This part closes the cylinder of a pneumatic gripper, holds its opening springs and bolts to the machine. Datum: middle of the face on the cylinder, z towards the machine, mm.

- Cylinder: 50x38 bore, R17, with a 0.3 ramp, in a step 54.5 long and 6.5 deep; M4 threads at (±33,±9), pulled by 4,000 N; Ø9.96 sleeves at ±(33,19), up to z 9.3.
- Springs, Ø36 and Ø28 (inside Ø22.8), press on z 30 with 490 N. The piston, 49.5x37.5, R16.75, must stop at z 0; its Ø22.2 hub then rises to z 15.5, its Ø10 screw head to 21.5.
- Air, 6.5 bar: the body's drilling at (-24,-17.5) and machine feed (-24,17.5) fill the spring space; feed (24,17.5) passes to the body at (23.5,18). Feeds take M3 plugs.
- Machine face z 32.5: M6 at (±33,±19), also passed by M5 screws; 10 H7 at ±(33,19); 5 H7 at (±33,0).
- Switches pass: M8 at x ±45.5, Ø4 at (±3,-23).
- Warn of the loaded springs.
- 1,200 a year.

The part is a pressure lid, a spring seat and a mounting plate, so it is milled from 7075-T6 bar and hard anodised.

A 54.3 mm tongue drops into the body's step. It is 6.65 mm high against 6.5, so the ears stand 0.15 mm clear and the screws press only on the sealed face. A 0.75 mm deep oval groove round the bore takes a 1 mm ring, squeezed by 25%. Two round seats seal the air crossings.

The spring room is 46 x 37.4 mm, slightly inside the bore, so its rim stops the piston. A ring groove, 22.2 to 36.6 mm across, centres both springs and leaves a 2.5 mm roof. As a clamped disc, that roof sees about 0.75 x 0.65 x 18.3²/2.5² = 26 MPa from pressure. The warning is engraved over the thicker middle.

Round windows join the room to the drillings at its corners. Below the M6 threads the holes open to 5.3 mm for the M5 screws.

The model, in CadQuery:

```python
"""Spring cover. Origin in the middle of the tongue's face."""

import cadquery as cq
from math import atan2, cos, degrees, hypot, pi, radians, sin, tan

EDGE, LEAD, DRILL_POINT = 0.2, 0.3, 140
G18 = 9.73  # G1/8 to ISO 228
TAP_DRILL = {1.6: 1.25, 2.5: 2.05, 3: 2.5, 4: 3.3, 5: 4.2, 6: 5.1, G18: 8.8}
WIDTH = 50
HEIGHT = 81
BODY_L = 81
STEP_Z = 48.5
SEAM_Z = 55
TONGUE_L = 54.3
EAR_GAP = 0.15  # the cover's ears stand clear, so that its screws draw the tongue and the seals home
COVER_H, TONGUE_H = HEIGHT - STEP_Z, SEAM_Z + EAR_GAP - STEP_Z
MOUNT_X, MOUNT_Y, MOUNT_THREAD, MOUNT_LEAD = 33, 19, 14, 0.5
MOUNT_PLAIN = COVER_H - TONGUE_H - MOUNT_THREAD
SEAT_D, SEAT_DEPTH, COVER_SEAT_DEPTH = 10, 4, 3  # 10 H7 for centring sleeves
PIN_D, PIN_DEPTH = 5, 10  # 5 H7 for ISO 2338 pins
WELL_HOLE_D = 5.3
COVER_SCREW_Y = 9
COVER_HOLE_D = 4.5
COVER_BORE_D = 8
COVER_BORE_DEPTH = 9
FEED_TAP = (3, 5, 19.5)
BORE_L = 50
BORE_W = 38
BORE_R = 17
BORE_LEAD = 0.3
HUB_D = 22.2
ROOM_L, ROOM_W, ROOM_R, ROOM_DEPTH = 46, 37.4, 17.5, 26.5
NEST_D, NEST_DEPTH = 36.6, 30  # a ring groove in the roof centres both springs
SEAL_GROOVE_W = 1.25
SEAL_GROOVE_DEPTH = 0.75
SEAL_OUT = BORE_LEAD + SEAL_GROOVE_W / 2
FEED_X = 24
FEED_Y = 17.5
RISER_A_Y = -FEED_Y
RISER_D = 2.8
RISER_DEPTH = 17.5
PASSAGE_X, PASSAGE_Y = 23.5, 18  # the seals lie midway between the cover seal and the tongue's sides
PASSAGE_SEAT_D = 6
PASSAGE_SEAT_DEPTH = 0.75
WINDOW_D, WINDOW_H, WINDOW_Z = 20, 3, 13.5  # from the spring room to riser A and its direct feed
SLOT_X = 3
SLOT_D = 4.2
SLOT_DEPTH = 4.1
SLOT_NECK = 3.2
NECK_DEPTH = 3
SLOT_Y = SLOT_DEPTH - SLOT_D / 2 - WIDTH / 2
SENSOR_X = 45.5
SCALLOP_D = 12.5
LINE_W, LINE_DEPTH = 0.3, 0.15
SIGN_SIDE, SIGN_BASE, SIGN_R = 16.4, -4.8, 0.8
SIGN_CORNERS = [(-SIGN_SIDE / 2, SIGN_BASE), (SIGN_SIDE / 2, SIGN_BASE), (0, SIGN_BASE + SIGN_SIDE * sin(pi / 3))]  # centres of the frame's round corners
SIGN_STROKES = [
    *[[(-4.2, y), (4.2, y), (4.2, y + 0.7), (-4.2, y + 0.7), (-4.2, y)] for y in (-4.4, 0.9)],
    [(2 * (-1) ** k, 0.4 - 0.45 * k) for k in range(9)],
    *[[(x, -3), (x, 0.2)] for x in (-4, 4)],
    *[[(x - 0.6, y + back), (x, y), (x + 0.6, y + back)] for x in (-4, 4) for y, back in ((-3, 0.8), (0.2, -0.8))],
    [(0, 3.1), (0, 3.4)],
    [(0, 4.5), (0, 8)],
]
SIDES = (1, -1)
MOUNTS = [(i * MOUNT_X, j * MOUNT_Y) for i, j in ((1, 1), (-1, 1), (-1, -1), (1, -1))]
SEATS = MOUNTS[::2]
PINS = [(i * MOUNT_X, 0) for i in SIDES]
COVER_SCREWS = [(i * MOUNT_X, i * j * COVER_SCREW_Y) for i in SIDES for j in SIDES]
SLOTS = [(i * SLOT_X, SLOT_Y) for i in SIDES]
SENSORS = [(i * SENSOR_X, 0) for i in SIDES]
FEED_A = (-FEED_X, FEED_Y)
FEED_B = (FEED_X, FEED_Y)
RISER_A = (-FEED_X, RISER_A_Y)
PASSAGES = [RISER_A, FEED_B]  # air crosses the seam here
DROP_B = (PASSAGE_X, PASSAGE_Y)
PASSAGE_SEATS = [(-PASSAGE_X, -PASSAGE_Y), DROP_B]


def from_above(points, z):
    return cq.Workplane("XY", origin=(0, 0, z)).pushPoints(points)


def from_below(points, z):
    plane = cq.Plane(origin=(0, 0, z), xDir=(1, 0, 0), normal=(0, 0, -1))
    return cq.Workplane(plane).pushPoints([(x, -y) for x, y in points])


def bore(at, d, depth, lead=0, point=0):
    """A flat-bottomed hole at each current location, with a 45 degree lead-in."""
    rim = [(d / 2 + lead, 0), (d / 2, -lead)] if lead else [(d / 2, 0)]
    profile = [(0, 0), *rim, (d / 2, -depth), (0, -depth - point)]
    tool = cq.Workplane("XZ").polyline(profile).close().revolve().val()
    return at.eachpoint(lambda loc: tool.moved(loc), True)


def point_length(d):
    return d / 2 / tan(radians(DRILL_POINT / 2))


def drill(at, d, depth, lead=0):
    """A hole that ends in the drill's point."""
    return bore(at, d, depth, lead, point_length(d))


def tap(at, size, length, depth, lead=LEAD):
    return drill(at, TAP_DRILL[size], depth).add(bore(at, size, length, lead))


def oval(grow=0):
    """Length, width and corner radius of an outline parallel to the cylinder bore."""
    return BORE_L + 2 * grow, BORE_W + 2 * grow, BORE_R + grow


def rounded_block(length, width, radius, height):
    return cq.Workplane("XY").rect(length, width).extrude(height).edges("|Z").fillet(radius)


def window_centre(hole, distance=WINDOW_D / 2):
    """The middle of the round window that reaches from the spring room's corner to the axis of an air drilling."""
    x, y = hole
    dx, dy = x + ROOM_L / 2 - ROOM_R, y - (ROOM_W / 2 - ROOM_R) * (1 if y > 0 else -1)
    back = distance / hypot(dx, dy)
    return x - back * dx, y - back * dy


def slot_neck(x):
    """The neck that opens a C-slot to the side face at y -25, with its chamfered lips."""
    half = SLOT_NECK / 2
    return (
        cq.Workplane("XY", origin=(x, -WIDTH / 2, 0))
        .polyline([
            (-half - EDGE, 0), (half + EDGE, 0), (half, EDGE),
            (half, NECK_DEPTH), (-half, NECK_DEPTH), (-half, EDGE),
        ])
        .close()
        .extrude(COVER_H)
    )


def sign_frame():
    """The V-groove round the engraved warning."""
    def on_corner(corner, angle):
        x, y = corner
        return x + SIGN_R * sin(angle), y - SIGN_R * cos(angle)

    start = on_corner(SIGN_CORNERS[0], 0)
    path = cq.Workplane("XY", origin=(0, 0, COVER_H)).moveTo(*start)
    for i, corner in enumerate(SIGN_CORNERS[1:] + SIGN_CORNERS[:1]):
        angle = i * 2 * pi / 3
        path = path.lineTo(*on_corner(corner, angle)).threePointArc(
            on_corner(corner, angle + pi / 3), on_corner(corner, angle + 2 * pi / 3)
        )
    section = cq.Plane(origin=(*start, COVER_H), xDir=(0, 0, 1), normal=(1, 0, 0))
    return cq.Workplane(section).polygon(4, 2 * LINE_DEPTH).sweep(path, transition="transformed")


def sign_strokes():
    sketch = cq.Sketch()
    for stroke in SIGN_STROKES:
        for (ax, ay), (bx, by) in zip(stroke, stroke[1:]):
            dx, dy = bx - ax, by - ay
            sketch = sketch.push([((ax + bx) / 2, (ay + by) / 2)]).slot(hypot(dx, dy), LINE_W, degrees(atan2(dy, dx)))
    return cq.Workplane("XY", origin=(0, 0, COVER_H)).placeSketch(sketch.clean()).extrude(-LINE_DEPTH)


def is_hollow(edge):
    """Whether an edge is one of the two inner corners between tongue and ears."""
    c = edge.Center()
    return abs(abs(c.x) - TONGUE_L / 2) < 0.01 and abs(c.y) < 0.01 and abs(c.z - TONGUE_H) < 0.01


cover = (
    cq.Workplane("XY")
    .box(TONGUE_L, WIDTH, TONGUE_H, centered=(True, True, False))
    .union(
        cq.Workplane("XY", origin=(0, 0, TONGUE_H))
        .box(BODY_L, WIDTH, COVER_H - TONGUE_H, centered=(True, True, False))
    )
)
cover = cover.edges().filter(lambda e: not is_hollow(e)).chamfer(EDGE)
cover = cover.cut(bore(from_above(SENSORS, COVER_H), SCALLOP_D, COVER_H, LEAD))
cover = cover.cut(bore(from_above(SLOTS, COVER_H), SLOT_D, COVER_H, LEAD))
for x, _ in SLOTS:
    cover = cover.cut(slot_neck(x))

# Mounting face
cover = (
    cover
    .cut(tap(from_above(MOUNTS, COVER_H), 6, MOUNT_THREAD, COVER_H, MOUNT_LEAD))
    .cut(bore(from_above(SEATS, COVER_H), SEAT_D, SEAT_DEPTH, LEAD))
    .cut(bore(from_above(COVER_SCREWS, COVER_H), COVER_BORE_D, COVER_BORE_DEPTH, LEAD))
    .cut(bore(from_above(COVER_SCREWS, COVER_H), COVER_HOLE_D, COVER_H))
    .cut(drill(from_above(PINS, COVER_H), PIN_D - 0.2, PIN_DEPTH + 1))
    .cut(bore(from_above(PINS, COVER_H), PIN_D, PIN_DEPTH, LEAD))
    .cut(tap(from_above([FEED_A, FEED_B], COVER_H), *FEED_TAP, lead=EDGE))
    .cut(sign_strokes())
    .cut(sign_frame())
)

# Spring room and nest, seal grooves, air ways, sleeve seats, and clearance for M5 screws (ISO 273) up to the M6 threads
cover = cover.cut(rounded_block(ROOM_L, ROOM_W, ROOM_R, ROOM_DEPTH))
cover = cover.newObject(cover.faces("<Z").val().innerWires()[0].Edges()).chamfer(EDGE)
nest = (
    cq.Workplane("XZ")
    .polyline([
        (HUB_D / 2 - LEAD, ROOM_DEPTH),
        (NEST_D / 2 + LEAD, ROOM_DEPTH),
        (NEST_D / 2, ROOM_DEPTH + LEAD),
        (NEST_D / 2, NEST_DEPTH),
        (HUB_D / 2, NEST_DEPTH),
        (HUB_D / 2, ROOM_DEPTH + LEAD),
    ])
    .close()
    .revolve(360, (0, 0, 0), (0, 1, 0))
)
seal_groove = rounded_block(*oval(SEAL_OUT + SEAL_GROOVE_W / 2), SEAL_GROOVE_DEPTH).cut(
    rounded_block(*oval(SEAL_OUT - SEAL_GROOVE_W / 2), SEAL_GROOVE_DEPTH)
)
cover = (
    cover
    .cut(nest)
    .cut(seal_groove)
    .cut(bore(from_below(PASSAGE_SEATS, 0), PASSAGE_SEAT_D, PASSAGE_SEAT_DEPTH))
    .cut(drill(from_below(PASSAGES, 0), RISER_D, RISER_DEPTH))
    .cut(bore(from_below([window_centre(RISER_A), window_centre(FEED_A)], WINDOW_Z), WINDOW_D, WINDOW_H))
    .cut(bore(from_below(SEATS, TONGUE_H), SEAT_D, COVER_SEAT_DEPTH, LEAD))
    .cut(bore(from_below(MOUNTS, TONGUE_H), WELL_HOLE_D, MOUNT_PLAIN))
)

result = cover
```
